Two glass panes stand side by side in a cabinet window and are lifted out by hand. This piece sits on the rail between them and stops their inner lower corners from being pushed inward.

- Datum: the window's middle, the frame's outer face and the rail's top.
- The panes' inner edges are 1.5 mm either side of the middle. Their back faces lie 9 mm behind the frame's face, and their lower edges 1 mm above the rail.
- The rail takes M5 screws from above, 42 mm either side of the middle and 18 mm behind the frame's face.
- Switches stand behind it, from 27.5 mm behind the face. The panes' own feet start 96 mm from the middle.
- It must not scratch or chip the glass when a pane is swung in and lowered, or pushed with 50 N.
- 36 a year.

Glass will knock against this piece daily, so I make it of acetal, which is softer than glass and slides well. At 36 a year it is milled from plate.

It is 18 mm thick and fills the space from the glass's back face to just short of the switches. The foot is 130 mm wide, so each pane has about 63 mm to lean on, and the panes' feet stay 31 mm clear. It rises to 52 mm, narrowing to 30 mm at the top, so a pane meets a tall stop near the middle while the screws further out stay within reach.

The screws stand on an 8 mm floor, in 10 mm counterbores that open through the slopes, so a key reaches them from above. A push of 50 N at the top loads each screw with about 145 N (50 × 52 / 9 / 2).

The part in build123d (millimetres):

```python
"""Centre guide. The origin is the middle of its underside, 18 mm behind the frame's outer face; y points inward."""

from build123d import *

FITTING_T = 18
GUIDE_H = 52
GUIDE_FLOOR = 8
CENTRE_W = 130
CENTRE_TOP = 30
GUIDE_SCREW = 42
CLEAR = {3: 3.4, 4: 4.5, 5: 5.5, 6: 6.6, 8: 9}
SUNK = {5: (10, 8), 6: (11, 7)}  # counterbores: diameter and depth
Z = Vector(0, 0, 1)
CUT = Mode.SUBTRACT
STANDING = (Align.CENTER, Align.CENTER, Align.MIN)


def rods(d, starts, length, way=Z, mode=Mode.ADD):
    with Locations(*[Plane(start, z_dir=way) for start in starts]):
        Cylinder(d / 2, length, align=STANDING, mode=mode)


def holes(d, starts, depth, way=Z):
    rods(d, starts, depth, way, CUT)


def guide(outline, screws):
    with BuildPart() as piece:
        with BuildSketch(Plane.XZ):
            Polygon(*outline, align=None)
        extrude(amount=FITTING_T / 2, both=True)
        holes(CLEAR[5], [(x, 0, 0) for x in screws], GUIDE_FLOOR)
        holes(SUNK[5][0], [(x, 0, GUIDE_FLOOR) for x in screws], GUIDE_H)
    return piece.part


half = [(CENTRE_W / 2, 0), (CENTRE_W / 2, GUIDE_FLOOR), (CENTRE_TOP / 2, GUIDE_H)]

result = guide(half + [(-x, z) for x, z in reversed(half)], [-GUIDE_SCREW, GUIDE_SCREW])
```
